A robot's upper arm steps sideways past its shoulder, and this piece bridges the step. The datum is the shoulder joint's output face: a 56 mm flange, six M4 threads on a 46 circle and a 3 mm dowel 23 along. The joint's fixed housing, 88 across, ends 4 below the datum. The arm's casting, 78 across, is centred 110 along, its mouth 3 below the datum, with a 48 bore, six M4 threads on a 60 circle and two 4 mm dowels at 80 and 140 along. A cover encloses the bridge. Inside, it is 83.6 wide at the joint and 73.6 at the casting, reaches 26.8 above the datum with well-rounded top edges, and is screwed on from below at 56 along, 31 either side, by two 7.5 mm bosses that end 9 above the datum. A 3.4 mm cable bundle crosses from one centre to the other. The bridge carries 69 N m in any direction, with the load up to 840 mm further out, where sag matters. A sudden stop puts 144 N m on it. Yearly need: 200.

Strength is easy here; stiffness decides. Between flange and casting about 43 mm of plate is unsupported. A flat plate 12 thick and 78 wide has 11,200 mm4, and under 69 N m it would let the load sag by 3.4 mm. Two beams on top, each 20 wide and 14 high at mid-span, bring it to about 75,000 mm4 and the sag to 0.5 mm. The stress is then only some 14 MPa, and 29 in a sudden stop.

I mill it from 6061 plate in two set-ups. The beams stand 12 apart, and the cable runs between them from a 20 mm hole to a 40 mm one. Pockets at both ends thin the beams to make room for the screw circles. A 3 mm recess centres the plate on the flange, and a 47.96 mm spigot, 3 long, centres the casting. The outline stays 0.3 inside the cover, whose two screws are sunk into the underside.

The part in CadQuery (millimetres):

```python
"""Link plate 20."""

import math
import cadquery as cq

CLEAR = {3: 3.4, 4: 4.5}
LEAD = 0.5  # lead-in of the spigot
SLIP = 0.04  # play of a pilot, and of a pair of dowels that clock a piece on it
SNUG = 0.02  # play of the dowels that centre a bearing plate, and of an output flange's dowel
STEP_AT = 110  # the upper arm steps across this far from the shoulder
PLATE_T = 12
COVER_WALL = 2.2
BEAM_HALF, BEAM_H, BEAM_CHANNEL = 26, 14, 12  # the two beams that stiffen a link plate, with the bus between them
STEP_PILOT, STEP_CIRCLE = 48, 60  # link plate on its casting
BAND, FAR_BAND = 88, 78  # of the size 20 joint, and of the size 17 joint at the far end
FLANGE, PILOT, SCREWS = 56, 3, 6  # the size 20 joint's output


def polar(radius, angle):
    return radius * math.cos(math.radians(angle)), radius * math.sin(math.radians(angle))


def circle_of(diameter, count, start=0):
    return [polar(diameter / 2, start + 360 * k / count) for k in range(count)]


OUT_CIRCLE = FLANGE - 10
OUT_BOLTS = circle_of(OUT_CIRCLE, SCREWS, 90 - 180 / SCREWS)
DOWEL = [(0, OUT_CIRCLE / 2)]
STEP_BOLTS = [(x, y + STEP_AT) for x, y in circle_of(STEP_CIRCLE, 6)]
STEP_DOWELS = [(x, y + STEP_AT) for x, y in circle_of(STEP_CIRCLE, 2, 90)]
COVER_SCREWS = [(-31, 56), (31, 56)]


def stadium(r0, r1, length, z):
    """Two circles, the second one length along +Y, and their common tangents."""
    lean = math.degrees(math.asin((r0 - r1) / length))
    (x0, y0), (x1, y1) = polar(r0, lean), polar(r1, lean)
    return (
        cq.Workplane("XY", origin=(0, 0, z))
        .moveTo(x0, y0)
        .lineTo(x1, y1 + length)
        .threePointArc((0, length + r1), (-x1, y1 + length))
        .lineTo(-x0, y0)
        .threePointArc((0, -r0), (x0, y0))
        .close()
    )


def drill(points, d, bottom, top):
    """Plain holes between two heights."""
    return cq.Workplane("XY", origin=(0, 0, bottom)).pushPoints(points).circle(d / 2).extrude(top - bottom)


def block(x, y, z, radius=0):
    """A box between the limits (from, to) on each axis, with its upright edges rounded."""
    body = cq.Workplane("XY", origin=(sum(x) / 2, sum(y) / 2, z[0])).box(
        x[1] - x[0], y[1] - y[0], z[1] - z[0], centered=(True, True, False)
    )
    return body.edges("|Z").fillet(radius) if radius else body


def make_link_plate():
    """Carries a link from a joint's flange across to its casting. The origin is on the flange's face."""
    span = STEP_AT
    low, high, gap = -PILOT, PLATE_T - PILOT, COVER_WALL + 0.3
    beam_z = (high, high + BEAM_H)

    plate = stadium(BAND / 2 - gap, FAR_BAND / 2 - gap, span, low).extrude(PLATE_T)
    spigot = (
        cq.Workplane("XY", origin=(0, span, low - 3))
        .circle((STEP_PILOT - SLIP) / 2)
        .extrude(3)
        .faces("<Z")
        .edges()
        .chamfer(LEAD)
    )
    beams = (
        block((-BEAM_HALF, BEAM_HALF), (6, span + 8), beam_z, 2)
        # room for both bolt circles and the bus
        .cut(block((-19, 19), (-26, 26), beam_z, 6.5))
        .cut(block((-20.5, 20.5), (span - 32, span + 32), beam_z, 6.5))
        .cut(block((-BEAM_CHANNEL / 2, BEAM_CHANNEL / 2), (0, span), beam_z))
    )
    plate = plate.union(spigot).union(beams)

    # Pilot, screw holes and dowel hole for an output flange whose face lies on z = 0
    plate = (
        plate.cut(drill([(0, 0)], FLANGE + SLIP, low, 0))
        .cut(drill(OUT_BOLTS, CLEAR[4], 0, high))
        .cut(drill(DOWEL, 3 + SNUG, 0, high))
        .cut(drill([(0, 0)], 20, 0, high))
    )

    return (
        plate.cut(drill([(0, span)], STEP_PILOT - 8, low - 3, high))
        .cut(drill(STEP_BOLTS, CLEAR[4], low, high))
        .cut(drill(STEP_BOLTS, 7.5, high - 4, high))
        .cut(drill(STEP_DOWELS, 4 + SLIP, low, high))
        .cut(drill(COVER_SCREWS, CLEAR[3], low, high))
        .cut(drill(COVER_SCREWS, 6, low, low + 3))
    )


result = make_link_plate()
```
